This piece closes the top of a hot-swap fan module and gives one finger its hold when the module is pinched and lifted with up to 50 N. Measured from the fan's axis, the body below is 33 mm high, reaches 34.5 mm to the latch side and 32 mm to the other, and is 46 mm deep; its front and rear faces each carry two oval lugs, 3 mm high and 7 mm wide, 28.8 mm up and 26.6 mm to either side, standing 0.6 mm proud in front and 0.75 mm behind, while the front also has a raised rim of 32.7 mm radius, 31.9 mm at its flats. A 16 mm wide latch arm rises at mid-depth, its inner face 30.6 to 30.8 mm out, and needs a stop after about 2.5 mm; opposite it the body's side wall has a gap 21.5 mm wide that reaches 12.75 mm down from the top, the fan's barrel behind it has a 30.3 mm radius between flanges 30 mm apart, and 200,000 V-0 covers are needed a year.

The finger needs depth exactly where the round barrel falls away from the square body, so the well goes in that corner. It is 18 mm long and up to 12.6 mm deep, and its sloping floor follows the barrel with about 0.9 mm to spare. A 1.5 mm lip at the mouth gives the finger something to lift.

Two 1.1 mm skirts reach down the front and rear faces. Their windows snap over the four lugs with 0.25 mm of play, and a lead-in inside each skirt helps it ride over them. If two lugs take the whole lift, each bears 25 N on about 4 x 0.5 mm, 12.5 MPa, which PC-ABS V0 stands. The front skirt is cut away round the raised rim.

The 1.6 mm top has a notch 18.4 mm wide for the latch arm, and the notch's end is the stop. The cover is injection moulded, with slides for the skirts and the well.

The model, in OpenSCAD:

```openscad
/* Cover. The origin is on the fan's axis in the body's front face; -X is up, -Y is the latch side and Z points out of the front. */

$fn = 96;

DRAFT = 0.5;
LEAN = tan(DRAFT);
PLAY = 0.15;  // between mouldings
COVER_PLAY = 0.25;
LEFT = -33;
BOTTOM = -34.5;
TOP = 32;
PLATE = 1.6;
DEPTH = 46;
MIDDLE = -DEPTH / 2;
INSIDE = 30.5;
OPENING_R = 31;
OPENING_FLAT = 30.2;
RIM_W = 1.7;
OVAL_W = 3;
OVAL_L = 7;
OVAL_Y = 26.6;
LUG_X = -28.8;
LUG_TOE = 0.1;
LATCH_ROOT = -14;
LATCH_W = 16;
LATCH_SLIT = 1.2;
LATCH_SWING = 7;
COVER_T = 1.6;
COVER_TOP = 31.5;
LIP = 3;
SKIRT_T = 1.2;
SKIRT_X = -25;
SKIRT_R = 3.5;
WELL_W = 18;
WELL_T = 1.5;
WELL_LIP = 1.5;
WELL_FLOOR = [[-29.4, 15.5], [-22, 25]];

heel = WELL_FLOOR[0];
knee = WELL_FLOOR[1];
wall = heel.y;
outside = LEFT - COVER_T;
stop = (MIDDLE + LATCH_W / 2 + PLATE) * LEAN - INSIDE + (LATCH_ROOT - outside) * tan(LATCH_SWING);
chamfer = 0.3;
eps = 0.01;

// The air opening: a circle with four flats.
module opening(grow = 0) {
    r = 6 + grow;
    offset(r = r, $fn = 360)
        offset(delta = -r)
            intersection() {
                circle(OPENING_R + grow, $fn = 360);
                square(2 * (OPENING_FLAT + grow), center = true);
            }
}

// The inside of the cover's front skirt, with its draft and lead-in.
module skirt_inside() {
    translate([0, TOP, 0])
        rotate([90, 0, 0])
            linear_extrude(TOP - BOTTOM + eps)
                polygon([
                    [LEFT - eps, -eps],
                    [LEFT - eps, 0.05],
                    [LEFT, 0.05],
                    [SKIRT_X - 1, 0.05 + (SKIRT_X - 1 - LEFT) * LEAN],
                    [SKIRT_X, LUG_TOE + 0.3],
                    [SKIRT_X + eps, LUG_TOE + 0.3],
                    [SKIRT_X + eps, -eps]
                ]);
}

// The room for a finger opposite the latch: open to the side, with a lip to lift by, and a floor that follows the fan's barrel.
module well(reach = COVER_TOP) {
    near = WELL_W / 2;
    far = near + (reach - wall) * LEAN;
    intersection() {
        translate([0, 0, -DEPTH])
            linear_extrude(DEPTH)
                polygon([
                    [outside - eps, wall + WELL_LIP],
                    [LEFT, wall + WELL_LIP],
                    [LEFT + 0.05, wall],
                    heel,
                    knee,
                    [knee.x + (reach - knee.y) * LEAN, reach],
                    [outside - eps, reach]
                ]);
        translate([outside - 1, 0, MIDDLE])
            rotate([90, 0, 90])
                linear_extrude(-outside)
                    polygon([[wall, -near], [wall, near], [reach, far], [reach, -far]]);
    }
}

module well_shell() {
    height = knee.x + WELL_T - LEFT + 1;
    intersection() {
        translate([LEFT, TOP, MIDDLE])
            rotate([90, 0, 90])
                hull()
                    for (y = [-1, 1] * (TOP - wall), z = [-1, 1] * WELL_W / 2)
                        translate([y, z, 0])
                            cylinder(h = height, r1 = WELL_T, r2 = WELL_T - height * LEAN);
        translate([0, 0, -DEPTH])
            linear_extrude(DEPTH)
                polygon([
                    [LEFT, wall - WELL_T],
                    [heel.x + WELL_T / 2, wall - WELL_T],
                    [knee.x + WELL_T, knee.y - WELL_T / 3],
                    [knee.x + WELL_T, COVER_TOP],
                    [LEFT, COVER_TOP]
                ]);
    }
}

module ovals() {
    for (y = [OVAL_Y, -OVAL_Y])
        hull()
            for (end = [-1, 1] * (OVAL_L - OVAL_W) / 2)
                translate([LUG_X, y + end])
                    circle(d = OVAL_W + 2 * COVER_PLAY);
}

module skirt() {
    difference() {
        linear_extrude(SKIRT_T)
            difference() {
                hull() {
                    translate([LEFT, BOTTOM])
                        square([SKIRT_X - SKIRT_R - LEFT, COVER_TOP - BOTTOM]);
                    for (y = [BOTTOM + SKIRT_R, COVER_TOP - SKIRT_R])
                        translate([SKIRT_X - SKIRT_R, y])
                            circle(SKIRT_R);
                }
                opening(RIM_W + 2 * PLAY);
                ovals();
            }
        skirt_inside();
    }
}

module rear_skirt() {
    translate([0, 0, 2 * MIDDLE])
        mirror([0, 0, 1])
            skirt();
}

module plate() {
    translate([0, COVER_TOP, 0])
        rotate([90, 0, 0])
            linear_extrude(COVER_TOP - BOTTOM)
                polygon([
                    [LEFT, -DEPTH - LIP],
                    [LEFT, LIP],
                    [outside + chamfer, LIP],
                    [outside, LIP - chamfer],
                    [outside, -DEPTH - LIP + chamfer],
                    [outside + chamfer, -DEPTH - LIP]
                ]);
}

module cover() {
    notch_w = LATCH_W + 2 * LATCH_SLIT;
    difference() {
        union() {
            plate();
            skirt();
            rear_skirt();
            well_shell();
        }
        well(COVER_TOP + eps);
        // notch that stops the latch
        translate([outside - eps, BOTTOM - eps, MIDDLE - notch_w / 2])
            cube([COVER_T + 2 * eps, stop - BOTTOM + eps, notch_w]);
    }
}

cover();
```
